When the user presses a button to change a fan's height, this piece rubs on the sliding tube so that the head doesn't run away; at least 6 N of drag is wanted. The tube is steel, powder coated, 22.1 to 22.2 mm across, and has 7 mm holes along the side that is rubbed, which must pass without catching. All distances are from the tube's axis. The piece sits in a window of the surrounding collar, 11.3 mm across the tube and 6.2 mm along it at 15 mm out, and 0.1 mm less each way at the tube. A coil spring pushes it inward: 3.4 mm inside diameter, 14.5 mm free, 6 mm solid, 2.5 N/mm. The spring's outer end bears on the button, 26 mm out at rest and 23.1 mm when pressed. Yearly need: 200,000.

A flat or narrow pad would drop into the 7 mm holes. This one is a saddle, 11 mm wide, hollowed to a radius of 11.1 mm to fit the coated tube. A groove 7.4 mm wide runs down its middle, so only two lands touch, one on each side of the row of holes.

The spring's seat lies 15 mm from the axis. That leaves the spring 11 mm at rest, or 8.8 N, and 8.1 mm with the button pressed, or about 16 N. A seat at 18 mm would drive the spring solid. The lands meet the tube at about 24 degrees, and the same push presses the tube on the far side of its guide. With friction of 0.25 assumed, the drag is 0.25 x (17.5 + 16), or about 8 N.

Acetal slides without sticking and wears little on paint. The shoe is injection moulded, parted at the spring's seat, with a 3 mm peg that keeps the spring in place.

The part in OpenSCAD (millimetres):

```openscad
// Brake shoe. A saddle that bridges the latch holes. The latch spring presses it on the sliding tube: 8 N of friction while the button is pressed.

$fn = 96;

TUBE_D = 22;
LATCH_HOLE = 7;
SHOE_Y = 15;
SHOE_W = 11;
SHOE_H = 6;
DRAFT = 0.65;
EPS = 0.01;

// Block on z = 0 that narrows upward by the draft angle
module drafted_block(x, y, h, draft) {
    inset = 2 * h * tan(draft);
    linear_extrude(height = h, scale = [(x - inset) / x, (y - inset) / y])
        square([x, y], center = true);
}

// The saddle block narrows downward, toward the tube
module shoe() {
    translate([0, 0, SHOE_Y])
        mirror([0, 0, 1])
            drafted_block(SHOE_W, SHOE_H, SHOE_Y - (TUBE_D / 2 - 2), DRAFT);
}

module tube() {
    rotate([90, 0, 0])
        cylinder(h = 2 * SHOE_H, r = TUBE_D / 2 + 0.1, center = true, $fn = 192);  // fits the coated tube
}

module pocket() {  // the holes pass between its two lands
    translate([0, 0, TUBE_D / 2 - 2])
        drafted_block(LATCH_HOLE + 0.4, SHOE_H + 1, 3, DRAFT);
}

// The root of the peg sinks into the saddle by EPS
module peg() {
    translate([0, 0, SHOE_Y - EPS])
        cylinder(h = 2.5 + EPS, r1 = 3 / 2 + EPS * tan(5), r2 = 3 / 2 - 2.5 * tan(5));
}

union() {
    difference() {
        shoe();
        tube();
        pocket();
    }
    peg();
}
```
